Two upright rails form the moving stage of a lift truck's mast. This note covers one of them; 300 are needed a year.

Datum: the rail's lower end and the vertical line of its roller centres. The load carriage runs inside the rail on two rollers, 97.6 mm in diameter and 27.5 mm wide, 285 mm apart. They travel from 45 to 2,335 mm above the datum. Each presses fore or aft with up to 20 kN, and the rail must take a bending moment of 6.4 kN m. On each roller's axis a bronze thrust pad, 22 mm across, stands 2.2 mm proud of the roller's outer end. It takes the side thrust on the rail, and is shimmed to 0.3 mm off it.

On its outer side the rail carries two roller stubs with 24.8 mm shanks and 45 mm collars, at 45 and 375 mm. Guide pads 80 mm wide slide along that same side, so it must stay smooth. A nose 15 mm high, a part of its own, is welded on the rail's top end; its ramp leads the rising rail in between the pads. A 25 mm head plate butts against the rear face, 63 mm behind the roller line, at 2,325 to 2,350 mm.

Across the truck there are 52 mm between the neighbours; ahead of the roller line, 82 mm.

Rollers that press both fore and aft want two parallel tracks joined by a web: a channel. A rolled S355 mast channel of 126 x 44 mm, 14 mm thick, leaves 98 mm between its flanges, so the 97.6 mm rollers have 0.4 mm of play. Its rear face lies 63 mm behind the roller line, where the head plate meets it.

In bending it sees 6.4 kN m / 79,000 mm³ = 81 MPa. A roller presses about 16 mm out from the web. If 100 mm of flange shares the 20 kN, the flange root sees about 98 MPa. At the top of the travel only 20 mm of flange is left above the roller, so 70 mm shares the load and the root sees 140 MPa. S355 yields at 355 MPa.

The rail is sawn to 2,355 mm, which leaves 20 mm above the highest roller centre. The only other work is two 25 mm holes through the web for the stubs, which are welded in. They lie at mid-depth, where bending stress is least. The carriage's thrust pads pass over them there, so the stubs' ends and any weld round them must be flush with the web's inner face. The web's flat back serves as the guide pads' track without machining.

CAD program (CadQuery, mm):

```python
"""Inner rail. Its lower end is at z = 35 and the roller line at x = 0; y runs across the truck, from the rail's outer side inward."""

import cadquery as cq

RAIL_D, RAIL_W, RAIL_T = 126, 44, 14
INNER_Z = (35, 2390)
INNER_ROLLERS = (80, 410)
STUB_SEAT = 25


def rail(z0, z1):
    """A rolled mast channel with its back on y = 0."""
    d, w, t = RAIL_D / 2, RAIL_W, RAIL_T
    return (
        cq.Workplane("XY", origin=(0, 0, z0))
        .polyline([(d, 0), (d, w), (d - t, w), (d - t, t), (t - d, t), (t - d, w), (-d, w), (-d, 0)])
        .close()
        .extrude(z1 - z0)
    )


seats = (
    cq.Workplane("XZ")
    .pushPoints([(0, z) for z in INNER_ROLLERS])
    .circle(STUB_SEAT / 2)
    .extrude(-RAIL_T)
)

result = rail(*INNER_Z).cut(seats)
```
